All the switchgear of an air shower, about 3 kg with its wiring, is built up on one carrier at the bench and then passed straight through a 724 × 274 mm opening onto the cabinet's far wall. From the opening's centre, that wall has M6 weld studs with Ø7.5 collars at x ±330, y ±90, and an upright seam 20 mm deep at x 0. ST4.2 tapping screws hold the rails at y 0, x −276, −90, −2 and 247, and the wiring ducts at y 110, x −155, 60 and 275; y −110, x 0 and ±275; and y ±66, x −45 and 290; fitters push on devices with 100 N, and we build 200 a year in a dry cabinet.

A bridge suits this wall, because it spans the seam and brings the devices toward the opening. I fold a hat 100 mm high, with 35 mm feet on the studs. It is 686 mm long over the feet and 258 mm wide, so it passes the opening with 19 and 8 mm to spare on each side.

The flat top spans about 616 mm. In plain 2 mm sheet its second moment is only 170 mm⁴, and 100 N in the middle would push it in by 14 mm. A 25 mm flange folded along each long edge raises that to about 16,000 mm⁴, and the sag falls below 0.2 mm. The flanges are 600 mm long and stop short of the end bends.

Galvanised sheet needs no coating here. It is laser cut and folded. The fourteen Ø3.3 pilots let tapping screws cut their own thread, and the Ø8.5 foot holes clear the studs' collars.

CAD program (CadQuery, mm):

```python
"""Power tray."""

import cadquery as cq

FLANGE = 25
TAPPING_PILOT = 3.3
TRAY_L, TRAY_W, TRAY_H, TRAY_T, TRAY_FOOT = 620, 250, 100, 2, 35
TRAY_FLANGE_L = 600
TRAY_HOLE, TRAY_STUDS = 8.5, [(a * 330, b * 90) for a in (-1, 1) for b in (-1, 1)]
RAILS = {"Power rail": (-32, 277), "Control rail": (-306, -60)}  # from and to, along the tray
DUCT_Y = 110
DUCTS = {"Upper": ((-185, 305), 1), "Lower": ((-305, 305), -1)}  # span, and side of the rails
MAINS_RISER, CONTROL_RISER, RISER_L = 290, -45, 192


def middle(span):
    return (span[0] + span[1]) / 2


def hat(width, height, foot, t):
    """Section of a top hat that stands on its two feet."""
    w, h = width / 2 - t, height - t
    return cq.Workplane("XZ").polyline([
        (-w - foot, 0), (-w, 0), (-w, h), (w, h), (w, 0), (w + foot, 0),
        (w + foot, t), (w + t, t), (w + t, height), (-w - t, height), (-w - t, t), (-w - foot, t),
    ]).close()


def holes(z, places, d, reach):
    """Cutters of round holes through whatever lies within reach of the height z."""
    return cq.Workplane("XY", origin=(0, 0, z)).pushPoints(places).circle(d / 2).extrude(reach, both=True)


def fixings(length):
    """Screws of a rail or duct, from its middle."""
    return [k * (length / 2 - 30) for k in ((-1, 0, 1) if length > 400 else (-1, 1))]


RAIL_SCREWS = [(middle(span) + x, 0) for span in RAILS.values() for x in fixings(span[1] - span[0])]
DUCT_SCREWS = [*[(middle(span) + x, side * DUCT_Y) for span, side in DUCTS.values() for x in fixings(span[1] - span[0])],
               *[(x, y) for x in (MAINS_RISER, CONTROL_RISER) for y in fixings(RISER_L)]]


def bends(*heights):
    """Picks the edges of the hat's bends at these heights, leaving out the ends of the feet."""
    return lambda e: abs(e.Center().x) < TRAY_L / 2 + 1 and any(abs(e.Center().z - z) < 0.01 for z in heights)


tray = hat(TRAY_L, TRAY_H, TRAY_FOOT, TRAY_T).extrude(TRAY_W / 2, both=True)
tray = tray.edges("|Y").filter(bends(TRAY_T, TRAY_H - TRAY_T)).fillet(TRAY_T)  # inside of the bends
tray = tray.edges("|Y").filter(bends(0, TRAY_H)).fillet(2 * TRAY_T)  # outside of the bends

edge = TRAY_W / 2 + 2 * TRAY_T  # a flange along each long edge makes a channel of the span
channel = (
    cq.Workplane("XY", origin=(0, 0, TRAY_H - FLANGE))
    .box(TRAY_FLANGE_L, 2 * edge, FLANGE, centered=(True, True, False))
    .edges("|X and >Z").fillet(2 * TRAY_T)
)
inside = (
    cq.Workplane("XY", origin=(0, 0, TRAY_H - FLANGE))
    .box(TRAY_FLANGE_L, 2 * (edge - TRAY_T), FLANGE - TRAY_T, centered=(True, True, False))
    .edges("|X and >Z").fillet(TRAY_T)
)

result = (
    tray.union(channel.cut(inside))
    .cut(holes(0, TRAY_STUDS, TRAY_HOLE, TRAY_T))
    .cut(holes(TRAY_H, RAIL_SCREWS + DUCT_SCREWS, TAPPING_PILOT, TRAY_T))
)
```
